A servo reads its output angle from a potentiometer, and this small part joins the two so that they turn together without play, 90 degrees each way, under almost no torque. The output gear has a blind slot with round ends, 3.52 wide and 6.12 long, open downwards; from its closed end as zero, the potentiometer's 3.0 shaft, with flats 1.6 apart, comes up to 0.3 and its flats reach down to 2.6, while a fixed post ends at 2.8. The part is pushed into the gear first and the shaft finds it blind at assembly; 20,000 a year.

Any play here becomes error at the horn, so the part has to squeeze, not just fit. PA6 gives a little and springs back, and it moulds easily at this size.

It is 3.6 wide for the 3.52 slot. The 0.08 of press closes its own inner slot, 1.6 wide, on the shaft's flats. A wall of 1.0 lies on each side.

The ends are cut flat at 5.2, short of the slot's 6.12, so these flats stay free. One of these flats also takes the mould's gate, where a stub touches nothing.

Height is 2.4, which leaves 0.4 above the fixed post. The shaft keeps the key from dropping out: below its flats it is round again, and these shoulders catch the key after 0.2, before it can reach the post. The inner slot runs right through and flares over the lowest 0.3 to catch the shaft. A 0.3 chamfer on top starts the key in the gear.

CAD program (CadQuery, mm):

```python
"""Potentiometer key, upright as fitted. Origin: the middle of its lower face, 2.4 below the closed end of the gear's slot."""

import math

import cadquery as cq

UP = (True, True, False)
LEAD_IN = 0.3
KEY_L = 6.2
KEY_FLATS = 5.2
KEY_W = 3.6
KEY_H = 2.4
POT_SHAFT_D = 3.0
POT_FLATS = 1.6


def key_slot():
    """The room for the shaft's flats, flared at its mouth."""
    flare = 2 * LEAD_IN * math.tan(math.radians(30))
    mouth = (
        cq.Workplane("XY")
        .rect(POT_FLATS + flare, POT_SHAFT_D + 0.1 + flare)
        .workplane(offset=LEAD_IN)
        .rect(POT_FLATS, POT_SHAFT_D + 0.1)
        .loft(ruled=True)
    )
    return cq.Workplane("XY").box(POT_FLATS, POT_SHAFT_D + 0.1, KEY_H, centered=UP).union(mouth)


key = (
    cq.Workplane("XY")
    .slot2D(KEY_L, KEY_W, 90)
    .extrude(KEY_H)
    # the gate stands on one of these flats
    .intersect(cq.Workplane("XY").box(KEY_L, KEY_FLATS, KEY_H, centered=UP))
    .faces(">Z")
    .edges()
    .chamfer(LEAD_IN)
    .cut(key_slot())
)

result = key
```
